This belt is the track of an indoor robot that weighs up to 40 N and runs on two of them. It goes round two plain wheels, 67 mm across, 23 mm wide and 164 mm apart, each with a groove round its middle, 7.2 mm wide at the rim, 6.4 mm at the floor and 4 mm deep. The axles should stand 40 mm above the ground; a cover lies 47.8 mm above them, and its sloping end passes 43 mm from the nearest one. Beside the upper run, screw heads stand 14 mm from the wheels' middle. An endless polyester tape, 22 x 0.4 mm and 545 mm round, goes inside the belt and takes 130 N at 1% stretch. Each run is tightened to 15 N, and the driven wheel pulls with up to 17.4 N by friction alone. The robot turns on the spot on carpet and smooth floors. Make 2,000 a year.

Natural rubber grips and bends easily, but it would creep under a standing 15 N, so it is pressed and cured round the tape. The tight run then carries 15 + 17.4 / 2 = 24 N, and the tape stretches by about 0.2%.

The band is about 2 mm thick with the tape in its middle. It is 25 mm wide, a little more than the wheels, and clears the screw heads by 14 - 12.5 = 1.5 mm. Ribs 4.5 mm high make up the 40 mm to the ground: 33.5 + 2 + 4.5. They pass the cover's sloping end with 3 mm to spare. There are 48 of them, each 1 mm wide at the tip and blended at the root, where bending would start a tear.

Turning on the spot pushes the belt sideways. A row of 48 lugs runs in the wheels' groove, 5.6 mm wide and 3.5 mm high, so they touch neither its floor nor both walls. Twelve fine grooves between lugs are left by the ridges that hold the tape in the mould.

CAD program (CadQuery, mm):

```python
"""Track belt. An endless band, moulded round its cord, with grousers outside and a row of guide lugs inside.

The origin is midway between the axles, which lie along z; y is up, and the ground is y = -40.
"""

import math
import cadquery as cq

WHEELBASE = 164
WHEEL_D = 67
BELT_W, BELT_T, RIBS = 25, 2, 48
CORD_W, CORD_T = 22, 0.4  # a woven polyester ply in the band's middle keeps the belt's length
CORD_RESTS, CORD_REST_W = 12, 1  # ridges in the mould carry it, and leave fine grooves between the lugs
BELT_GRIP = 0.1  # the rims press so far into the band
RIB_H, RIB_ROOT, RIB_TIP, RIB_BLEND = 4.5, 3, 1, 1.5
LUG_H, LUG_ROOT, LUG_TIP, LUG_W = 3.5, 9, 5.5, 5.6


def both_sides(half):
    """A line of points with its mirror image before it."""
    return [(-x, y) for x, y in reversed(half)] + list(half)


def corners(body, *points):
    """The body's upright edges nearest to the points."""
    uprights = body.edges("|Z")
    return [uprights.edges(cq.selectors.NearestToPointSelector(p)).val() for p in points]


def belt_stations(count=RIBS):
    """Places evenly spaced along the band's middle: y points out of the belt, from its inner face."""
    radius, turn = WHEEL_D / 2, math.pi * (WHEEL_D + BELT_T) / 2
    half = []
    for k in range(count // 2):
        run = (k + 0.5) * (WHEELBASE + turn) / (count // 2)
        angle = max(run - WHEELBASE, 0) / turn * 180
        axle = cq.Location((WHEELBASE / 2 - min(run, WHEELBASE), 0, 0), (0, 0, 1), angle)
        half.append(axle * cq.Location((0, radius, 0)))
    return half + [cq.Location((0, 0, 0), (0, 0, 1), 180) * station for station in half]


def at_stations(stations, body):
    """A copy of the body at each station."""
    return cq.Workplane().pushPoints(stations).eachpoint(lambda place: body.val().moved(place))


def loop(diameter, width):
    """A solid slot round both axles, centred on z = 0."""
    return (
        cq.Workplane(origin=(0, 0, -width / 2))
        .slot2D(WHEELBASE + diameter, diameter)
        .extrude(width)
    )


def wedge(half, width):
    """A symmetrical prism, centred on z = 0."""
    return cq.Workplane(origin=(0, 0, -width / 2)).polyline(both_sides(half)).close().extrude(width)


def make_belt_cord():
    return loop(WHEEL_D + BELT_T + CORD_T, CORD_W).cut(loop(WHEEL_D + BELT_T - CORD_T, CORD_W))


sink = BELT_T / 2  # ribs and lugs are rooted in the band
rib = wedge([(RIB_TIP / 2, BELT_T + RIB_H), (RIB_ROOT / 2, sink)], BELT_W)
lug = wedge([(LUG_TIP / 2, -LUG_H), (LUG_ROOT / 2, sink / 2)], LUG_W)
cord_rest = cq.Workplane().box(CORD_REST_W, BELT_T - CORD_T + BELT_GRIP, BELT_W)

tread = loop(WHEEL_D + 2 * BELT_T, BELT_W).union(at_stations(belt_stations(), rib))
roots = [
    (place * cq.Location((side * RIB_ROOT / 2, BELT_T, 0))).toTuple()[0]
    for place in belt_stations()
    for side in (-1, 1)
]
tread = tread.newObject(corners(tread, *roots)).fillet(RIB_BLEND)

belt = (
    tread.cut(loop(WHEEL_D - 2 * BELT_GRIP, BELT_W))
    .cut(at_stations(belt_stations(CORD_RESTS), cord_rest))
    .union(at_stations(belt_stations(), lug))
    .cut(make_belt_cord())
)

result = belt
```
